A drone motor with an outer rotor needs a ring that holds its magnets, closes their magnetic circuit and forms the motor's outer wall; 12,000 are needed a year. Measured down from the shoulder of the rotor's bell, the bell offers a spigot 100.95 mm across and 2.3 mm long under a 104 mm rim, 42 magnets 2 mm thick and about 5.9 mm wide are bonded inside on a 100.9 mm circle from 2.5 to 18.5 mm, the fixed windings reach down to 21.5 mm, and a fixed plug begins at 22.5 mm. It spins at up to 5,550 rpm unloaded, on freshly charged batteries, with 68 g of magnets inside, in spray and wash water.

The magnets' flux has to return through this ring, so it must be steel, and plain S235 carries flux well. Half of each magnet's flux runs along the wall. With about 0.8 T in the gap, 2.95 mm × 0.8 T / 1.5 mm gives 1.6 T, close to where the steel saturates. That sets the 1.5 mm wall. Strength does not: at 5,550 rpm the magnets and the ring's own mass together load it with about 13 MPa.

The bore is 101 mm, which leaves a thin bond line on the spigot and behind the magnets. The outside is 104 mm, flush with the bell's rim. At 21.5 mm long the ring covers the windings to their end and stays 1 mm clear of the plug.

I turn it from tube, outside and bore in one chucking, so the two run true and little balancing is left. The open end has 0.4 mm chamfers, since leads and fingers come near it. It is painted black against rust, with the bore and the upper end masked: the bond line on the spigot is only 0.025 mm thick, and the glue must hold on steel, not on paint. Once the magnets are in and the rotor is balanced, the steel left bare between and below them is lacquered.

The part in build123d (millimetres):

```python
"""Rotor ring. The magnets' back iron; z = 74.5 on the bell's shoulder, and the open end below it at z = 53."""

from build123d import *

MOTOR_D = 104
RING_BORE = 101
RING_Z = 53
RING_TOP = 74.5
RING_EDGE = 0.4


def discs(d, places=((0, 0),), plane=Plane.XY):
    with BuildSketch(plane) as sketch:
        with Locations(*places):
            Circle(d / 2)
    return sketch.sketch


def level(z):
    return Plane.XY.offset(z)


with BuildPart() as ring:
    extrude(discs(MOTOR_D, plane=level(RING_Z)), RING_TOP - RING_Z)
    extrude(discs(RING_BORE, plane=level(RING_Z)), RING_TOP - RING_Z, mode=Mode.SUBTRACT)
    chamfer(ring.faces().sort_by(Axis.Z)[0].edges(), RING_EDGE)

result = ring.part
```
